A robot's upper arm needs a hollow link between two machined end pieces.

1. The end pieces have shoulders of 108 mm diameter, 395.7 mm apart.
2. From each shoulder a spigot of 101.92 mm diameter reaches 25 mm into the link. It is bonded in with a film of about 0.04 mm.
3. Each spigot carries a key, 3 mm wide, that stands out 1.2 mm and ends 7 mm from its shoulder. Both keys point the same way, and they keep the shoulder and elbow axes parallel.
4. Bending is 266 Nm at one end, falling to 165 Nm at the other. One end may tilt against the other by 1 mrad at most.
5. Wires run inside. Straps go round the outside, which should be smooth.
6. It sees dust, splashed water and knocks.
7. 5,000 are needed a year.

Tilt decides the wall, not strength. With a mean moment of 215 Nm, a 108 mm aluminium tube with a 3.5 mm wall bends 215,000 x 396/(69,000 x 1.57 million) = 0.8 mrad. The highest stress is only about 10 MPa.

That makes plain 6061-T6 tube sufficient. It is sawn to 395.7 mm and machined only where it meets the end pieces. Both ends are bored to 102 mm for 26 mm, which makes the bond seats round and leaves 1 mm beyond each spigot. A short cone leads to the 101 mm middle bore, left at full wall for stiffness.

Each end has a keyway 3 mm wide, 1.4 mm deep and 8 mm long. The two lie on one line, so the keys set the angle while the adhesive cures. Anodising gives the outside a hard, smooth skin under the straps.

The part in CadQuery (millimetres):

```python
"""Upper arm tube."""

import cadquery as cq

UPPER_ARM = 612.7

KEY = 3
HUB_KEYWAY = 1.4
UPPER_TUBE = 54
LINK_WALL = 3
LAP = 25
TUBE_KEYWAY = 8
SHOULDER_END = 81 + 14 / 2 + 40  # side, half the band, length
ELBOW_END = 62 + 14 / 2 + 20
UPPER_TUBE_LENGTH = UPPER_ARM - SHOULDER_END - ELBOW_END
CHAMFER = 0.5


def tube_section(radius, length):
    """The half section of the tube, thicker between the laps."""
    bore = radius - LINK_WALL
    return cq.Workplane("XZ").polyline([
        (bore + CHAMFER, 0), (radius, 0), (radius, length), (bore + CHAMFER, length),
        (bore, length - CHAMFER), (bore, length - LAP - 1), (bore - 0.5, length - LAP - 2),
        (bore - 0.5, LAP + 2), (bore, LAP + 1), (bore, CHAMFER),
    ]).close()


radius = UPPER_TUBE
length = UPPER_TUBE_LENGTH

tube = tube_section(radius, length).revolve(360, (0, 0), (0, 1))
keyway = cq.Workplane("XY").box(radius - LINK_WALL + HUB_KEYWAY, KEY, 2 * TUBE_KEYWAY, centered=(False, True, True))

result = tube.cut(keyway).cut(keyway.translate((0, 0, length)))
```
